A slim dispensing valve has a stator cartridge that its user swaps when worn. This nut holds the cartridge up against the valve's housing. Heights count from the underside of the cartridge's flange.
- Flange: 14 mm across with two flats of 11.5, 4 thick. The cartridge below it is 9.46 across.
- Housing nose: anodised aluminium, 14 across from 2 up, then a male M16 x 1 thread from 5 to 11.5 up. A slot across its end, 11.6 wide and 2 deep, takes the flange by its flats; the flange seats on the slot's floor, at 4. The housing's flat underside, 31 across its flats, is at 13.
- Four screw heads lie in that underside; their 6 mm counterbores stand on a 27 mm circle and should stay uncovered.
- A clogged needle puts 20 bar on the cartridge's 10.5 mm seal bore: 173 N downward.
- Tightened by hand, and loosened with a spanner once resin has stuck it.
- Resin and cleaning solvent get on it. 400 a year.

The job is a union nut: a lip under the flange and a thread above it. I turn it from stainless 303, which cuts freely, stands solvent, and won't gall on the anodised aluminium thread.

The lip is 2.5 thick with a 9.7 hole, so it passes the 9.46 cartridge. At the flange's 14 mm edge, 173 N shears π x 14 x 2.5 = 110 mm², under 2 MPa.

Above the lip a 15 mm bore clears flange and nose. The M16 x 1 thread starts 4 above the flange's underside and covers all 6.5 mm of the male thread. The nut ends 0.3 short of the housing, so it always clamps the flange first.

Outside it is 20 across, which just clears the counterbores, whose inner edges lie on a 21 mm circle. Forty-eight straight ribs give fingers a grip. Two flats of 18 take the spanner on the lowest 7 mm, mostly beside the lip and the plain bore, where the wall is thicker than at the thread.

The part in CadQuery (millimetres):

```python
"""Pen nut. z = 0 is its lower face, 2.5 below the flange's underside; PEN_NUT_Z, FLANGE_Z and FEED_Z count from the cartridge's tip."""

import cadquery as cq

M16_FINE_D, M16_FINE_PITCH = 16, 1
EDGE = 0.2
CARTRIDGE_D = 9.5
FLANGE_Z = 29
PEN_NUT_Z, PEN_NUT_L, PEN_NUT_MODULE, PEN_NUT_TEETH, PEN_NUT_FLATS, PEN_NUT_FLAT_L = 26.5, 15.2, 0.4, 48, 18, 7
FEED_Z = 42
NOSE_THREAD_L = 8


def serrate(body, module, teeth, length):
    """Straight gripping ribs."""
    root, tip = module * (teeth / 2 - 1.25), module * (teeth / 2 + 1.25)
    gap = (
        cq.Workplane("XY")
        .polyline([(root, -0.35 * module), (tip, -1.3 * module), (tip, 1.3 * module), (root, 0.35 * module)])
        .close()
        .extrude(length)
        .val()
    )
    gaps = cq.Workplane("XY").polarArray(0, 180 / teeth, 360, teeth).eachpoint(lambda loc: gap.moved(loc))
    return body.cut(gaps)


PEN_NUT_D = PEN_NUT_MODULE * (PEN_NUT_TEETH + 2)
THREAD_END = FEED_Z - NOSE_THREAD_L - 1 - PEN_NUT_Z
LIP = FLANGE_Z - PEN_NUT_Z

# A union nut: its lip draws a flange toward the thread.
piece = (
    cq.Workplane("XY")
    .circle(PEN_NUT_D / 2)
    .extrude(PEN_NUT_L)
    .edges("%CIRCLE")
    .chamfer(0.5)
    .faces(">Z")
    .workplane()
    .cboreHole(M16_FINE_D - M16_FINE_PITCH, M16_FINE_D, PEN_NUT_L - THREAD_END, PEN_NUT_L - LIP)
    .faces("<Z")
    .workplane()
    .hole(CARTRIDGE_D + 0.2)
)
piece = piece.faces(">Z").edges(cq.selectors.RadiusNthSelector(0)).chamfer(EDGE)
piece = piece.faces("<Z").edges(cq.selectors.RadiusNthSelector(0)).chamfer(EDGE)

piece = serrate(piece, PEN_NUT_MODULE, PEN_NUT_TEETH, PEN_NUT_L)

# Two flats that face along x
flats = (
    cq.Workplane("XY")
    .rarray(PEN_NUT_FLATS + PEN_NUT_D, 1, 2, 1)
    .rect(PEN_NUT_D, 2 * PEN_NUT_D)
    .extrude(PEN_NUT_FLAT_L)
)

result = piece.cut(flats)
```
